- Holds up the tread of a small, unpressurised rubber tyre on a robot car's wheel.
- Inner neighbour: a rim seat, 50 mm in diameter. The insert must stay on it without help.
- Outer neighbour: the tyre's inside, 63 mm in diameter and flat for 8 mm each side of the middle; beyond that it curves in to the beads.
- The beads start 8.6 mm from the middle and are glued, so nothing may lie under them.
- Load 7 N a wheel, rolling at up to 160 rpm.
- Closed in for life; dry rooms, 10 to 35 °C.
- 8,000 a year.

The tyre holds no air, so something soft has to fill it. Foam tube does that and only needs cutting to length.

The outside is 63 mm, the same as the tyre's inside, so the tread is backed all round. The bore is 48 mm on a 50 mm seat: the ring grips by its own stretch and needs no glue. Stretching also pushes the outside outward a little, which closes any gap under the tread.

I cut it 16 mm wide. That covers the flat part of the tyre's inside and ends 0.6 mm short of each bead, so the glued seats stay free. How far the foam sinks under 7 N depends on its grade and has to be measured.

The part in build123d (millimetres):

```python
"""Tyre insert."""

from build123d import *

TYRE_D = 68
TYRE_WALL = 2.5
INSERT_D, INSERT_BORE, INSERT_W = TYRE_D - 2 * TYRE_WALL, 48, 16  # a length of foam tube, stretched onto the seat

with BuildPart() as insert:
    with BuildSketch():
        Circle(INSERT_D / 2)
        Circle(INSERT_BORE / 2, mode=Mode.SUBTRACT)
    extrude(amount=INSERT_W / 2, both=True)

result = insert.part
```
